This rigid internal gear turns the output of a strain wave reducer. Heights z are from the reducer's input face.

- Meshes with a flexible gear: 200 teeth, pitch radius 17.48 mm, 0.21 mm thick, flanks 25° and R4, z 19.5 to 27. A cam lifts two opposite zones by 0.18 mm at z 23.7 and 0.21 mm at the mouth.
- One output turn per 101 input turns; no backlash.
- Sits on a bearing ring: face z 21.5, 38 mm register bore, gland z 17.7 to 18.5 for a 36 × 1 O-ring.
- Above z 27.5: a cover with another 36 × 1 O-ring and a 50 H6 skirt down to z 25.
- On a 44 mm circle: twelve M3 screws, 30° apart from 15°, the four from 45° being the reducer's own; two 2 mm dowels at 0° and 180°.
- 54 N m momentary torque, in grease.
- Yearly need: 2,000.

With the flexible gear held, 101 to 1 needs 202 teeth against its 200. Their pitch radius is 17.48 + 0.20 = 17.68 mm. The 0.20 lies between the lift over the balls and the lift at the mouth, so the flanks preload only at the mouth and play disappears.

At 54 N m the teeth pass 54 / 0.01768 = 3.05 kN, so the ring is 42CrMo4. It is turned from pre-hardened tube, which avoids distortion after cutting, and the teeth are broached straight through. Below them the bore opens to 36 mm, clear of the tooth roots.

A 38 mm k5 spigot centres the ring in the bearing and closes the O-ring's gland at z 18.5. Spigot and 50 h5 rim are ground true to the teeth. Eight holes are 3.5 mm. The reducer's own four are 3.2 mm, which keeps 0.8 mm of metal behind the four shallow notches in the rim. The ring is blackened.

The part in FreeCAD (millimetres):

```python
"""Circular spline."""

import FreeCAD as App
import Part
from FreeCAD import Vector
from math import asin, cos, pi, radians, sin, tan

JOURNAL_GRIP = 0.006  # k5 spigot
LEAD_IN = 0.4
EDGE = 0.2
BOLT_HOLE_D = 3.5
DOWELS = 2
DOWEL_HOLE_D = 2.1
RING_TEETH = 202
MESH_LIFT = 0.2  # the flexible gear cones and lifts 0.21 at its mouth, which preloads both flanks there: no backlash
FLEX_PITCH_R, FLEX_TOOTH = 17.48, 0.21  # thinner than its gap, for wide roots
RING_PITCH_R = FLEX_PITCH_R + MESH_LIFT
RING_TOOTH = 2 * pi * RING_PITCH_R / RING_TEETH - FLEX_TOOTH
PRESSURE_ANGLE, FLANK_R, TIP_ARC_R = 25, 4, 0.25
ADDENDUM, TIP_ARC_START = 0.12, 0.065  # over the pitch circle
BROACH_STOCK = 0.05  # the broaches cut the tips too
RING_BLANK_R = RING_PITCH_R - ADDENDUM - BROACH_STOCK
SCREWS, SCREW_START = 4, 45  # the reducer's own
INNER_TOP = 21.5
SPLINE_D, SPLINE_TOP = 50, 27.5
SPIGOT_D, SPIGOT_BORE, SPIGOT_Z, TEETH_Z = 38, 36, 18.5, 20.5
NOTCH_WIDTH, NOTCH_DEPTH = 6.5, 3.5  # four notches, 6 wide where they meet the rim, reach past the cover's skirt
NOTCH_FLOOR_R, NOTCH_CORNER_R = 24.4, 1.1  # shallow, to leave solid metal round the screws
CLOSE_HOLE_D = 3.2  # ISO 273 fine for the four screws, which leaves a wall of 0.8 behind each notch
CAP_PCD = 44
CAP_HOLES = 12

ORIGIN, Z_AXIS = Vector(0, 0, 0), Vector(0, 0, 1)


def polar(r, angle):
    return r * cos(radians(angle)), r * sin(radians(angle))


def tooth_edges(teeth, pitch_r, thickness, way):
    """Edges round a wheel with a tooth on +x; the teeth point outward (way 1) or inward (way -1)."""
    slope = radians(PRESSURE_ANGLE)
    foot, blend = (asin(sin(slope) + height / FLANK_R) for height in (-ADDENDUM, TIP_ARC_START))
    tip = asin(sin(blend) + (ADDENDUM - TIP_ARC_START) / TIP_ARC_R)

    def along(start, radius, a, b):
        """Where an arc arrives as its pressure angle goes from a to b."""
        return start + Vector(way * (sin(b) - sin(a)), cos(b) - cos(a), 0) * radius

    pitch_point = Vector(pitch_r, thickness / 2, 0)
    low, high = (along(pitch_point, FLANK_R, slope, angle) for angle in (foot, blend))
    tip_middle, corner = (along(high, TIP_ARC_R, blend, angle) for angle in ((blend + tip) / 2, tip))

    # the root arc leaves the flank at a tangent and ends on the next tooth
    next_low = App.Rotation(Z_AXIS, 360 / teeth).multVec(Vector(low.x, -low.y, 0))
    bend = pi / 2 - foot - way * pi / teeth
    root_depth = (next_low - low).Length / 2 * tan(bend / 2)
    root_middle = (low + next_low) * 0.5 - Vector(*polar(1, 180 / teeth), 0) * (way * root_depth)

    side = [low, pitch_point, high, tip_middle, corner]
    points = [Vector(p.x, -p.y, 0) for p in side] + side[::-1] + [root_middle, next_low]
    edges = []
    for k in range(teeth):
        turn = App.Rotation(Z_AXIS, 360 * k / teeth)
        p = [turn.multVec(point) for point in points]
        edges += [
            Part.Arc(p[0], p[1], p[2]).toShape(),
            Part.Arc(p[2], p[3], p[4]).toShape(),
            Part.LineSegment(p[4], p[5]).toShape(),
            Part.Arc(p[5], p[6], p[7]).toShape(),
            Part.Arc(p[7], p[8], p[9]).toShape(),
            Part.Arc(p[9], p[10], p[11]).toShape(),
        ]
    return edges


def ring_teeth():
    """With a gap on +x."""
    wire = Part.Wire(tooth_edges(RING_TEETH, RING_PITCH_R, RING_TOOTH, -1))
    return wire.rotated(ORIGIN, Z_AXIS, 180 / RING_TEETH)


def host_bolt_places():
    """The eight open places of the output's bolt circle, in pairs between the four screws."""
    return [polar(CAP_PCD / 2, SCREW_START + 360 * k / CAP_HOLES) for k in range(CAP_HOLES) if k % (CAP_HOLES // SCREWS)]


def hole(place, diameter):
    return Part.makeCylinder(diameter / 2, SPLINE_TOP - SPIGOT_Z + 2, Vector(*place, SPIGOT_Z - 1))


outside, spigot, relief, bore = SPLINE_D / 2, (SPIGOT_D + JOURNAL_GRIP) / 2, SPIGOT_BORE / 2, RING_BLANK_R
opening = Part.Face(ring_teeth())

corners = [
    (bore, TEETH_Z), (relief, TEETH_Z - (relief - bore)), (relief, SPIGOT_Z),
    (spigot - EDGE, SPIGOT_Z), (spigot, SPIGOT_Z + EDGE), (spigot, INNER_TOP),
    (outside - EDGE, INNER_TOP), (outside, INNER_TOP + EDGE),
    (outside, SPLINE_TOP - LEAD_IN), (outside - LEAD_IN, SPLINE_TOP), (bore, SPLINE_TOP),
]
section = Part.Face(Part.makePolygon([Vector(r, 0, z) for r, z in corners + corners[:1]]))
spline = section.revolve(ORIGIN, Z_AXIS, 360)

screw_angles = [SCREW_START + 360 * k / SCREWS for k in range(SCREWS)]
holes = [hole(place, BOLT_HOLE_D) for place in host_bolt_places()]
holes += [hole(polar(CAP_PCD / 2, angle), CLOSE_HOLE_D) for angle in screw_angles]
holes += [hole(polar(CAP_PCD / 2, 360 * k / DOWELS), DOWEL_HOLE_D) for k in range(DOWELS)]
spline = spline.cut(holes)

notch = Part.makeBox(NOTCH_WIDTH, NOTCH_WIDTH, NOTCH_DEPTH,
                     Vector(NOTCH_FLOOR_R, -NOTCH_WIDTH / 2, SPLINE_TOP - NOTCH_DEPTH))
notch = notch.makeFillet(NOTCH_CORNER_R, [e for e in notch.Edges if e.BoundBox.ZLength > NOTCH_DEPTH / 2])
spline = spline.cut([notch.rotated(ORIGIN, Z_AXIS, angle) for angle in screw_angles])

spline = spline.cut(opening.extrude(Vector(0, 0, SPLINE_TOP + 1)))

result = spline
Part.show(result)
```
